This is the deck of a robot's sliding carriage: the arm is fixed on top, and a belt clamp hangs beneath. With the origin at the carriage's middle and x along the arm, two side pieces, 14 mm thick and 170 mm long, support it at y ±64 to ±78; their M5 threads lie at x -40, 0 and 40, y ±71. The arm is a tube 80 mm wide with a 4 mm wall. It has 6.6 mm holes at (-58, ±17) and (66, ±17), and seats for 5 mm dowels at (-58, 0) and (77, 0). M6 screws from inside the tube also reach the belt clamp's threads at (-70, 0) and (-35, 0). The guide bed passes 1 mm below the supports' top. The arm pitches the deck with up to about 100 N m, and the belt pulls with 300 N. Yearly number: 300.

The deck must lie flat under the arm and clear a bed only 1 mm below, so it is a plain plate with a flat underside: 170 x 156 x 10 mm, milled from 6061-T6. It ends flush with its supports.

Six M5 screws hold it to the side pieces, with their heads sunk 5.4 mm. The arm's four M6 screws come from inside the tube into threads in the plate, since no nut could be reached over the bed. Ten millimetres gives an M6 x 12 screw 8 mm of thread after the tube's wall.

A moment of 100 N m tips the arm about the plate's front edge, 143 mm from the rear screws, which then share 700 N. Two 5 mm dowel holes, 135 mm apart, set the arm's direction. Two 6.6 mm holes let the clamp's screws through.

The part in CadQuery (millimetres):

```python
"""Carriage plate."""

import cadquery as cq


def pairs(us, vs):
    return [(u, v) for u in us for v in vs]


def both(half):
    return -half, half


def row(middle, pitch, count):
    return [middle + (k - (count - 1) / 2) * pitch for k in range(count)]


def shifted(pattern, du, dv):
    return [(u + du, v + dv) for u, v in pattern]


CLEAR = {3: 3.4, 4: 4.5, 5: 5.5, 6: 6.6, 8: 9, 10: 11, 12: 13.5}
SINK = {4: (8, 4.4), 5: (9.5, 5.4), 6: (11, 6.4), 8: (14, 8.4), 10: (17.5, 10.4)}
GUIDE_20_HEIGHT = 30
BED_W = 70
RAIL_SEAT = 1
REACH_RAIL_Y = BED_W / 2 - RAIL_SEAT
CARRIAGE_X = 178
CARRIAGE_L = 170
CARRIAGE_T = 10
CHEEK_T = 14
CHEEK_Y = REACH_RAIL_Y + GUIDE_20_HEIGHT
CARRIAGE_Y = CHEEK_Y + CHEEK_T
CHEEK_SCREWS = row(0, 40, 3)
BAR_SCREWS = pairs((108, 143), [0])
ARM_SCREWS, ARM_DOWELS = pairs((120, 244), both(17)), [(120, 0), (255, 0)]

plate = (
    cq.Workplane("XY")
    .box(CARRIAGE_L, 2 * CARRIAGE_Y, CARRIAGE_T, centered=(True, True, False))
    .faces(">Z")
    .workplane(origin=(0, 0, CARRIAGE_T))
    .pushPoints(pairs(CHEEK_SCREWS, both(CARRIAGE_Y - CHEEK_T / 2)))
    .cboreHole(CLEAR[5], *SINK[5])
    .pushPoints(shifted(BAR_SCREWS, -CARRIAGE_X, 0))
    .hole(CLEAR[6])
    .pushPoints(shifted(ARM_SCREWS, -CARRIAGE_X, 0))
    .hole(6)
    .pushPoints(shifted(ARM_DOWELS, -CARRIAGE_X, 0))
    .hole(5)
)

result = plate
```
